Needed: 100 a year of a carrier for the camera and video transmitter on top of a small quadcopter's electronics stack. Datum: centre of its underside, z up, nose toward -y.

- It rests on four 4.5 mm rubber grommets, 18.03 mm out on the centre lines. M2 studs rise through them to z = 4.8 at most; nuts are 4 mm across flats and 1.6 mm high, and need a driver.
- Camera: no screw holes. Lens 10 mm across, face at (0, -11.8, 13.5), looking forward and 25 degrees up. A neck 8 mm across lies 2.8 to 4.4 mm behind the face, a shoulder 8.6 mm behind, then a body 11 x 9 mm. A 2.5 x 1 mm cable tie may go round it.
- Transmitter: warm board, underside at z = 7, with a tab 7.6 mm wide ending at y = 16.8; tied down on a 2 mm sponge pad squeezed by 0.5 mm.
- Board plugs at (-7, 3.8), (5.4, 3.8) and (8.2, 1) reach z = 0.8 and are fitted from above.
- Guard legs begin 21 mm from the centre.
- Crash load: 1 N at the camera. Storage at 55 °C.

With no screw holes in the camera, I hold it by the lens. A collar with a 10.2 mm seat is open above. The camera drops in behind two lips and slides forward until its shoulder meets the wall, while a rib 0.5 mm deep drops into the lens's neck as the rear stop. A slot frees each jaw from the wall, so the tie can draw them shut; the tie runs in a tunnel under the collar.

A pillar, cut away for a nut driver at the front stud, carries the collar and flares into the 1.2 mm base. The base is a V across the front and side studs with a 5 mm spine to the rear one, which leaves the three plugs open from above.

On the spine a post ends at z = 5.5, which gives the pad its squeeze, and has a tunnel for the transmitter's tie. A fork cups the tip of the tab.

It is printed in PETG, which stands 55 °C, on its base and in 0.1 mm layers.

The model, in CadQuery:

```python
"""Camera mount."""

import math
import cadquery as cq

board_pitch = 25.5  # whoop standard: 25.5 square, turned 45 degrees
stack_radius = board_pitch / math.sqrt(2)
battery_height = 6.8
battery_z = 2
cradle_roof = 2.9
grip_thickness = 0.5
tie_width, tie_thickness = 2.5, 1
tie_slot = 1.3
frame_z = battery_z + battery_height + grip_thickness + cradle_roof
frame_height = 4.2
stack_hole = 2.3
nut_sink = 0.4
guard_z = frame_z + frame_height
grommet_height = 6.6
grommet_squeeze = 0.4
nut_height = 1.6
grommet_z = guard_z - nut_sink + nut_height - grommet_squeeze
mount_z = grommet_z + grommet_height - grommet_squeeze
base_thickness, base_edge, strip_width = 1.2, 2.4, 5.6
camera_tilt = 25
lens_y, lens_z = -11.8, mount_z + 13.5  # middle of the lens's face
lens_diameter = 10
collar_radius, collar_lead, collar_length = 6.8, 1.8, 8.6  # ahead of the lens's face, and behind it to the camera's shoulder
jaw_gap, jaw_width, jaw_top = 9.4, 12.6, 4.7
lens_head, lens_neck = 2.8, 4.4  # where they end, behind the lens's face
lip_length, camera_room, seat_play = 5.4, 0.2, 0.2  # the camera drops in behind the jaws' lips and slides forward under them
jaw_slot, jaw_root = 0.8, 4  # a slot parts each jaw from the wall down to here, so that the tie can draw it shut
camera_stop = 0.5  # the lens's head rides over a rib, which then stands this deep in its neck
wall_lean, wall_thickness = 15, 1.8
wall_edge = [(6.3, 0), (7.2, 5.5), (8.9, 10.4), (10.4, 12.8), (11.6, 13.6)]  # half width, depth under its top
collar_tie_at = 4  # behind the lens's face
nut_room, notch_width, notch_depth = 2.9, 1.6, 3.3
pillar = [(1.1, 17.6, 4.3, 10), (2, 17.2, 3.6, 8.2), (3.4, 17, 3.1, 6.6), (6, 17, 3, 5.4), (9.6, 16.9, 3, 5.2)]  # height, nose ahead of the centre, half widths at nose and wall
post_width, post_front, post_rear = 5, 6.5, 15.1
fork_width, fork_front, fork_rear = 10, 15.3, 17.4  # it cups the tip of the transmitter's tab
spine_width = 5
camera_width = 11
camera_depth = 11.6
module_board = 0.8
transmitter_z, tab_width = mount_z + 7, 7.6
pad_thickness, pad_squeeze = 2, 0.5  # silicone sponge keeps the warm board off the post, and the tie tight
coax_start = 11.3
antenna_tie_y, antenna_tie_z = 12.8, mount_z + 3.2
sin, cos = (lambda a: math.sin(math.radians(a))), (lambda a: math.cos(math.radians(a)))
collar_plane = cq.Plane((0, lens_y, lens_z - mount_z), (1, 0, 0), (0, -cos(camera_tilt), sin(camera_tilt)))


def transmitter_outline():
    """The transmitter's board, with the tab that the antenna is soldered to."""
    tab = tab_width / 2
    return [(-tab, 3), (13, 3), (13, 12.6), (5.4, 12.6), (5.4, coax_start), (tab, coax_start), (tab, 14.4), (3, 16.8), (-3, 16.8), (-tab, 14.4)]


# The wall's back face; Z points forward
wall_plane = cq.Plane(collar_plane.toWorldCoords((0, jaw_top, -collar_length)), (1, 0, 0), (0, -cos(wall_lean), sin(wall_lean)))

outer, inner = stack_radius + base_edge * math.sqrt(2), stack_radius + (base_edge - strip_width) * math.sqrt(2)
end = (outer - inner) / 2
base = (
    cq.Workplane("XY")
    .polyline([(0, -outer), (outer, 0), (outer - end, end), (inner - 4.7, -4.7), (4.7 - inner, -4.7), (end - outer, end), (-outer, 0)])
    .close()
    .extrude(base_thickness)
    .edges("|Z")
    .filter(lambda e: abs(e.Center().x) + abs(e.Center().y) > outer - 0.1)
    .fillet(base_edge)
)
spine = (
    cq.Workplane("XY")
    .moveTo(0, (stack_radius + base_edge - 8) / 2)
    .slot2D(stack_radius + base_edge + 8, spine_width, 90)
    .extrude(base_thickness)
)
mount = base.union(spine)

# Leaning wall
wall = (
    cq.Workplane(wall_plane)
    .moveTo(0, 0)
    .lineTo(wall_edge[0][0], 0)
    .spline([(half, -depth) for half, depth in wall_edge[1:]], includeCurrent=True)
    .lineTo(0, -wall_edge[-1][1])
    .close()
    .extrude(wall_thickness)
    .mirror("YZ", union=True)
)
mount = mount.union(wall)

# Collar with two jaws
jaw_foot = math.sqrt(collar_radius**2 - (jaw_width / 2) ** 2)
collar = (
    cq.Workplane(collar_plane)
    .workplane(offset=collar_lead)
    .moveTo(jaw_width / 2, jaw_top)
    .lineTo(-jaw_width / 2, jaw_top)
    .lineTo(-jaw_width / 2, jaw_foot)
    .threePointArc((0, -collar_radius), (jaw_width / 2, jaw_foot))
    .close()
    .extrude(-collar_lead - collar_length - wall_thickness)
    .faces("<Y")
    .edges()
    .filter(lambda e: e.geomType() == "CIRCLE" or e.Length() < jaw_top)
    .fillet(1)
)
ahead_of_wall = cq.Workplane(wall_plane).workplane(offset=wall_thickness / 2).rect(60, 60).extrude(40)
mount = mount.union(collar.intersect(ahead_of_wall))

# Pillar under the collar, flaring into the base
sections = []
for z, nose, narrow, wide in pillar:
    back = wall_plane.origin.y + ((z - wall_plane.origin.z) * sin(wall_lean) - wall_thickness + 0.5) / cos(wall_lean)
    flank = [(wide, back), (narrow + 1.2, (back - nose) / 2), (narrow - 0.2, 1.3 - nose)]
    section = cq.Workplane("XY", origin=(0, 0, z)).spline(flank + [(0, -nose)] + [(-x, y) for x, y in flank[::-1]]).close()
    sections.append(section.val())
mount = mount.union(cq.Workplane(obj=cq.Solid.makeLoft(sections)))

# Seat for the lens, open above; behind the lips the gap passes the whole lens
seat = cq.Workplane(collar_plane).workplane(offset=collar_lead + 2).circle((lens_diameter + seat_play) / 2).extrude(-collar_lead - 2 - collar_length)
gap = cq.Workplane(collar_plane).workplane(offset=collar_lead + 2).moveTo(0, jaw_top).rect(jaw_gap, 2 * jaw_top).extrude(-collar_lead - 2 - collar_length)
half = lens_diameter / 2
lens_drop = (
    cq.Workplane(collar_plane)
    .workplane(offset=-lip_length)
    .polyline([(camera_room - half, 0.2), (half - camera_room, 0.2), (half + camera_room, 1), (half + camera_room, jaw_top + 1), (-half - camera_room, jaw_top + 1), (-half - camera_room, 1)])
    .close()
    .extrude(lip_length - collar_length)
)
camera_body = (
    cq.Workplane(collar_plane)
    .workplane(offset=-collar_length)
    .moveTo(0, lens_diameter / 2 - camera_room)
    .rect(camera_width + 3 * camera_room, 2 * lens_diameter)
    .extrude(collar_length - camera_depth)
)
jaw_slots = (
    cq.Workplane(collar_plane)
    .workplane(offset=-lip_length)
    .moveTo(0, collar_radius - jaw_root)
    .rect(3 * collar_radius, 2 * collar_radius)
    .extrude(-jaw_slot)
)
mount = mount.cut(seat).cut(gap).cut(lens_drop).cut(camera_body).cut(jaw_slots)

# The camera's rear stop: a rib across the seat, ramped behind
crest, root = camera_stop - lens_diameter / 2, -lens_diameter / 2 - seat_play
rib = (
    cq.Workplane(cq.Plane(collar_plane.origin, collar_plane.yDir, collar_plane.xDir))
    .polyline([(root, -lens_head), (root, -lens_neck), (crest, 0.8 - lens_neck), (crest, -lens_head - 0.4)])
    .close()
    .extrude(lens_diameter / 4, both=True)
)
mount = mount.union(rib)

# Tunnel for the camera's tie
tunnel_radius = collar_radius + tie_thickness + 0.4
tunnel = (
    cq.Workplane(collar_plane)
    .workplane(offset=-collar_tie_at)
    .moveTo(tunnel_radius, 0)
    .threePointArc((0, -tunnel_radius), (-tunnel_radius, 0))
    .lineTo(-collar_radius, 0)
    .threePointArc((0, -collar_radius), (collar_radius, 0))
    .close()
    .extrude(tie_width / 2 + 0.25, both=True)
)
mount = mount.cut(tunnel)

# Post for the transmitter, with a tunnel for its tie, and a fork for its tab that lets a nut driver through
post_top = transmitter_z - mount_z - pad_thickness + pad_squeeze
post = cq.Workplane("XY").moveTo(0, (post_front + post_rear) / 2).rect(post_width, post_rear - post_front).extrude(post_top)
antenna_tie = (
    cq.Workplane("XY", origin=(0, antenna_tie_y, antenna_tie_z - mount_z))
    .rect(post_width, tie_width + 0.5)
    .extrude(-tie_slot)
)
mount = mount.union(post).cut(antenna_tie)

fork_taper = (fork_width - spine_width) / 2
fork_tip = fork_width / 2 - fork_taper / math.tan(math.radians(40))
fork = (
    cq.Workplane("XY")
    .polyline([(-fork_width / 2, fork_rear), (fork_width / 2, fork_rear), (fork_tip, fork_rear + fork_taper), (-fork_tip, fork_rear + fork_taper)])
    .close()
    .extrude(base_thickness)
)
prongs = (
    cq.Workplane("XY")
    .moveTo(0, (fork_front + fork_rear) / 2)
    .rect(fork_width, fork_rear - fork_front)
    .extrude(transmitter_z - mount_z + module_board)
)
transmitter = (
    cq.Workplane("XY", origin=(0, 0, post_top))
    .polyline(transmitter_outline())
    .close()
    .offset2D(camera_room, "intersection")
    .extrude(2 * pad_thickness)
)
driver_room = (
    cq.Workplane("XY", origin=(0, stack_radius, base_thickness))
    .rect(2 * nut_room, 2 * nut_room)
    .extrude(transmitter_z - mount_z)
)
mount = mount.union(fork.union(prongs).cut(transmitter).cut(driver_room))

# Stack screws, with room for a nut driver up the pillar
screws = cq.Workplane("XY").polarArray(stack_radius, 0, 360, 4).circle(stack_hole / 2).extrude(base_thickness)
driver = cq.Workplane("XY", origin=(0, -stack_radius, base_thickness)).circle(nut_room).extrude(lens_z - mount_z)
notch = (
    cq.Workplane("XY", origin=(0, -stack_radius, base_thickness + nut_height))
    .slot2D(2 * notch_depth, notch_width, 90)
    .extrude(lens_z - mount_z)
)
mount = mount.cut(screws).cut(driver).cut(notch)

result = mount
```
